This is the lower half of a sweeping brush's gearbox in a floor robot. Measure from the output axis toward the motor's axis, 42 mm away, and down from the lid's joint face.

Double gears turn at 14 and 28 mm on fixed pins, 2 x 12 mm, whose lower ends lie 12.9 and 11.3 mm down. The gears' lower ends are at 10.1 and 6.8 mm. The output wheel's underside is at 10.1 mm. All wheels are 22.7 mm across. The output's nylon shaft, 7.1 mm thick and narrowing by 0.6 degrees a side, runs down through an 11 mm hole in the robot's floor to a felt washer at 17.4 mm.

The pocket in the floor has 14.2 mm radius round both end axes and is 14.4 mm deep. Posts for 2.9 mm screws stand 17.4 mm beyond each end axis, their tops 2 mm down. The lid carries the motor, and its 2.06 mm seats take the pins' upper ends.

Output: 150 rpm, 0.12 N m at most, amid dust and hair. 120,000 a year.

The case holds the gear pins and is itself the output's bearing, so I mould it in acetal, which runs well against a nylon shaft. One moulding then fixes the distances between the output and the double gears. Only the motor's pinion comes with the lid, which the pins put in its place.

Its outline has 13.5 mm radius round both end axes, 0.7 mm inside the pocket. With 1.6 mm walls the wheels have about 0.5 mm of room. The pins press into 1.97 mm holes in small posts, which end 0.2 mm below the gears. The pin at 14 mm starts lower than the case's underside, so a small boss surrounds it there.

A nose, 10.6 mm across, passes through the floor and ends 0.2 mm above the felt. The bore tapers with the shaft, with 0.15 mm of play over 7 mm of length. At 0.12 N m the output teeth push with 11 N, only 0.2 MPa on that bearing.

Two ears, 2 mm thick, rest on the posts and end level with the joint face, so the same screws can clamp the lid.

The part in build123d (millimetres):

```python
"""Brush gear case. x runs from the output axis toward the motor's, and z up from the case's underside; the lid's joint face is at z = 12.1."""

import math
from build123d import *

WALL, THIN = 2, 1.6
DRAFT = 0.6
THIN_FILLET = THIN / 2
CLEAR = 3.2
SIDES = (1, -1)  # the way along x from each ear toward the case
PAN_Z = 10
FLOOR_Z = PAN_Z + WALL
BRUSH_STAGE = (0.5, 12, 44, 0.3)
PIN_D = 2
GEAR_STEP = 3.3
GEAR_W = 2
BOX_SEAM = 12.1
BOX_PIN_W = (0.8, -0.8)
BRUSH_BOX_Z = 17.3
BRUSH_BOX_R = 13.5
BRUSH_EAR = 17.4


def polar(r, angle, about=(0, 0)):
    return about[0] + r * math.cos(math.radians(angle)), about[1] + r * math.sin(math.radians(angle))


def hull(circles, grow=0):
    """The outline drawn taut round circles (x, y, radius), which are listed anticlockwise."""
    pairs = list(zip(circles, circles[1:] + circles[:1]))
    normals = [math.degrees(math.atan2(b[1] - a[1], b[0] - a[0]) - math.acos((a[2] - b[2]) / math.dist(a[:2], b[:2]))) for a, b in pairs]
    edges = []
    for k, (a, b) in enumerate(pairs):
        start, sweep = normals[k - 1], (normals[k] - normals[k - 1]) % 360
        edges.append(Edge.make_three_point_arc(*(polar(a[2] + grow, start + sweep * t, a) for t in (0, 0.5, 1))))
        edges.append(Edge.make_line(polar(a[2] + grow, normals[k], a), polar(b[2] + grow, normals[k], b)))
    return Face(Wire(edges))


def pad(face, z0, z1, draft=DRAFT):
    """The sketch, true to size at z0, extruded to z1 and narrowing on its way."""
    base = Plane((0, 0, z0), z_dir=(0, 0, math.copysign(1, z1 - z0)))
    with BuildPart() as feature:
        extrude(face.moved(Pos(Z=z0)), amount=abs(z1 - z0), dir=base.z_dir)
    solid = feature.solid()
    sides = [f for f in solid.faces() if abs(f.normal_at().Z) < 0.5]
    return solid.draft(sides, base, draft) if draft else solid


def prism(face, z0, z1):
    return pad(face, z0, z1, 0)


def post(d, z0, z1, at=(0, 0), draft=DRAFT):
    base, end = Plane((*at[:2], z0), z_dir=(0, 0, math.copysign(1, z1 - z0))), d / 2 - abs(z1 - z0) * math.tan(math.radians(draft))
    return Solid.make_cone(d / 2, end, abs(z1 - z0), base) if draft else Solid.make_cylinder(d / 2, abs(z1 - z0), base)


def rod(d, z0, z1, at=(0, 0)):
    return post(d, z0, z1, at, 0)


def edges_at(shape, z):
    return shape.edges().filter_by(lambda edge: all(abs((edge @ t).Z - z) < 0.01 for t in (0, 0.3, 1)))


def sharp_edges(solid, inside):
    """Its inside corners, or its outside ones."""
    normals = {}
    for face in solid.faces():
        for edge in face.edges():
            normals.setdefault(edge, []).append(face.normal_at(edge @ 0.5))
    return ShapeList(edge for edge, (a, *b) in normals.items() if b and a.get_angle(b[0]) > 30 and solid.is_inside(edge @ 0.5 + (a - b[0]).normalized() * 0.05) == inside)


def rounded(pocket, r, open_at):
    """A pocket whose edges are rounded, but for those of its mouth; cut away, it leaves fillets."""
    pocket = pocket.solid()
    mouth = edges_at(pocket, open_at)
    return pocket.fillet(r, [edge for edge in sharp_edges(pocket, False) if edge not in mouth])


def cut(*solids):
    add(list(solids), mode=Mode.SUBTRACT)


def centres(stage):
    return stage[0] * (stage[1] + stage[2]) / 2


BRUSH_AXES = [(k * centres(BRUSH_STAGE), 0) for k in (3, 2, 1, 0)]
BRUSH_EARS = [(-BRUSH_EAR, 0), (BRUSH_AXES[0][0] + BRUSH_EAR, 0)]
BRUSH_OUTLINE = [(0, 0, BRUSH_BOX_R), (*BRUSH_AXES[0], BRUSH_BOX_R)]
BOX_GEAR_W = [GEAR_W + k * GEAR_STEP for k in (2, 1)]  # the face of each cluster's wheel toward its pinion


def box_case(circles, axes):
    with BuildPart() as case:
        add(pad(hull(circles), BOX_SEAM, 0))
        cut(rounded(pad(hull(circles, -THIN), BOX_SEAM, THIN), THIN_FILLET, BOX_SEAM))
        add([post(4.4, 1, w - GEAR_STEP - 0.2, at) for at, w in zip(axes[1:3], BOX_GEAR_W)])
        for at, w in zip(axes[1:3], BOX_PIN_W):
            if w < 0:
                add(post(4.4, 0, w - 1, at))
            cut(rod(PIN_D - 0.03, w, BOX_SEAM, at))
    return case.part


def brush_ears(w0, w1):
    return [prism(hull([(*at, 3.6), (at[0] + s * 5, 0, 4.5)]), w0, w1) - prism(hull(BRUSH_OUTLINE, -1), w0, w1) for at, s in zip(BRUSH_EARS, SIDES)]


with BuildPart() as case:
    add([box_case(BRUSH_OUTLINE, BRUSH_AXES), *brush_ears(BOX_SEAM - WALL, BOX_SEAM), post(10.6, 0, FLOOR_Z + 0.2 - BRUSH_BOX_Z), rod(10.6, 1, GEAR_W - 0.1)])
    cut(post(7.25, GEAR_W, -10), *(rod(CLEAR, 0, BOX_SEAM, at) for at in BRUSH_EARS))

result = case.part
```
